A camera head is clamped to a pipe crawler by this connecting piece, which also closes the head's dry room at the back.

Datum: the front face of the crawler's saddle, on the head's axis; forward is positive.
- Saddle: 40 mm clamping bore, 0 to -26 mm. A 2.5 mm pin stands 3 mm out of its face, 22.5 mm below the axis.
- Barrel spigot entering from the front: 33.96 mm in diameter from 30 to 1.5 mm, then 31.96 mm to -7 mm, with an O-ring at -4 mm. It has three 4.2 mm sockets, 2 mm deep, at 5 mm, at 90°, 200° and 340°.
- Clamp ring: 40 mm bore, 14 to 30 mm, must squeeze this part onto the spigot.
- Cable gland M12 × 1.5, thread 6.5 mm long, from the rear, 8.6 mm above and 4.8 mm beside the axis.
- Side knock of 250 N at 107 mm.
- Sewage to 10 m; 200 a year.

A cup with stepped bores suits the lathe: 6061 bar, turned, cross-drilled and black anodised.

The rear 20.5 mm is 39.96 mm in diameter and sits in the saddle. A 50 mm collar stops on the saddle's face, and a hole in it takes the pin, so the head is always upright. The side knock gives 250 N × 0.107 m = 27 N m, which is 8 MPa behind the collar.

Three M4 threads run through the collar's 8 mm wall to the barrel's sockets. Their uneven angles let the barrel in one way only. They open into the 34 mm bore; the O-ring passes under them to a 32 mm seat further in, so their edges do not cut it and they stay on its wet side. The front end is a tube with a 3 mm wall, thin enough for the clamp ring to squeeze. The floor is 6.5 mm thick, the length of the gland's thread.

The part in FreeCAD (millimetres):

```python
"""Neck. z runs forward from the back of the saddle, 26 mm behind the brief's datum; x points to the crawler's left and y up."""

import math
import FreeCAD as App
import Part
from FreeCAD import Vector

SLIP = 0.04  # comes off the diameter of a spigot
LEAD_IN = 0.5
NOSE_Y = -127
SADDLE_Y = -101
HEAD_GLAND = (4.8, 8.6)  # off the head's axis
NECK_D, NECK_BACK, NECK_FLOOR = 40, 5.5, 12
NECK_BORE, NECK_SEAT, NECK_STEP = 34, 32, 27  # the O-ring passes under the lock screws' holes to a smaller seat
COLLAR_AT, NECK_COLLAR, FLANGE_AT, BARREL_AT = SADDLE_Y - NOSE_Y, 50, 40, 56
NECK_PIN_R = 22.5
LOCK_AT = 31
LOCK_TURNS = (90, 200, 340)  # uneven, so that the barrel goes in one way only


def bevelled(points):
    """(diameter, z) points of a turned outline; a third number chamfers that corner."""
    out = []
    for k, (d, z, *size) in enumerate(points):
        if not size:
            out.append((d, z))
            continue
        for other in (points[k - 1], points[(k + 1) % len(points)]):
            dr, dz = (other[0] - d) / 2, other[1] - z
            step = size[0] / math.hypot(dr, dz)
            out.append((d + 2 * dr * step, z + dz * step))
    return out


def half_section(points):
    corners = [Vector(d / 2, 0, z) for d, z in bevelled(points)]
    return Part.Face(Part.makePolygon(corners + corners[:1]))


NECK_END = BARREL_AT
NECK_OUTLINE = [(0, NECK_BACK), (NECK_D - SLIP, NECK_BACK, LEAD_IN), (NECK_D - SLIP, COLLAR_AT), (NECK_COLLAR, COLLAR_AT, LEAD_IN), (NECK_COLLAR, FLANGE_AT, LEAD_IN),
                (NECK_D - SLIP, FLANGE_AT), (NECK_D - SLIP, NECK_END, LEAD_IN), (NECK_BORE, NECK_END, 0.8), (NECK_BORE, NECK_STEP), (NECK_SEAT, NECK_STEP - 2.5),
                (NECK_SEAT, NECK_FLOOR), (0, NECK_FLOOR)]

neck = half_section(NECK_OUTLINE).revolve(Vector(0, 0, 0), Vector(0, 0, 1), 360)

holes = [
    Part.makeCylinder(12 / 2, NECK_FLOOR, Vector(*HEAD_GLAND, 0)),  # M12 x 1.5 cable gland
    Part.makeCylinder(2.6 / 2, 4, Vector(0, -NECK_PIN_R, COLLAR_AT)),
]
for turn in LOCK_TURNS:
    outward = App.Rotation(Vector(0, 0, 1), turn).multVec(Vector(1, 0, 0))
    holes.append(Part.makeCylinder(4 / 2, NECK_COLLAR, Vector(0, 0, LOCK_AT), outward))  # outward from the head's axis

for hole in holes:
    neck = neck.cut(hole)

result = neck
Part.show(result)
```
